Caps on PCR tubes must stay at 100 °C or more, or vapour condenses in them. This part lies on the caps, presses them down and heats them, running at 110 °C itself. The caps fill a field of 108 x 72 mm; take its centre as the datum.

A 100 W foil heater, 100 x 84 mm, gets bonded on top, centred. Four coil springs, 9.5 mm across, stand on the top face at ±56 and ±38 mm and push with up to 50 N each, 201 N in all. Through each spring comes a 5 mm shoulder screw that the part hangs from; its M4 end is 5 mm long. Users may load only a few tubes, so the whole force can meet near the middle.

The part moves up and down in a window of 132 x 96 mm. It gets wiped with 70% ethanol once cool. Yearly need: 1,500.

It has to be flat, evenly hot and stiff, which points to a plain slab of a good heat conductor. I mill it from aluminium 6061, so that the underside meets all caps at one height, and anodise it against wear and wiping.

At 124 x 88 mm it overlaps the cap field by 8 mm all round, gives each spring a full seat, and leaves about 4 mm to the window. The heater stops 4 mm short of the field at each end; there the aluminium carries the heat on to the outer caps.

The thickness is 6 mm. If all 201 N met across the middle, between springs 112 mm apart, the plate would sag 201 x 112³ / (48 x 69,000 x 1,584) = 0.05 mm. It weighs about 176 g, so 100 W brings it from 25 to 110 °C in 176 x 0.9 x 85 / 100 = 135 s, before losses.

The four M4 threads go right through, and the screws end 1 mm above the pressing face.

CAD program (CadQuery, mm):

```python
"""Pressure plate."""

import cadquery as cq

PLATE, PLATE_T = (124, 88), 6
PLATE_POSTS = [(x, y) for x in (-56, 56) for y in (-38, 38)]

plate = (
    cq.Workplane("XY")
    .rect(*PLATE)
    .extrude(PLATE_T)
    .edges("|Z")
    .fillet(4)
    .cut(cq.Workplane("XY").pushPoints(PLATE_POSTS).circle(4 / 2).extrude(PLATE_T))
)

result = plate
```
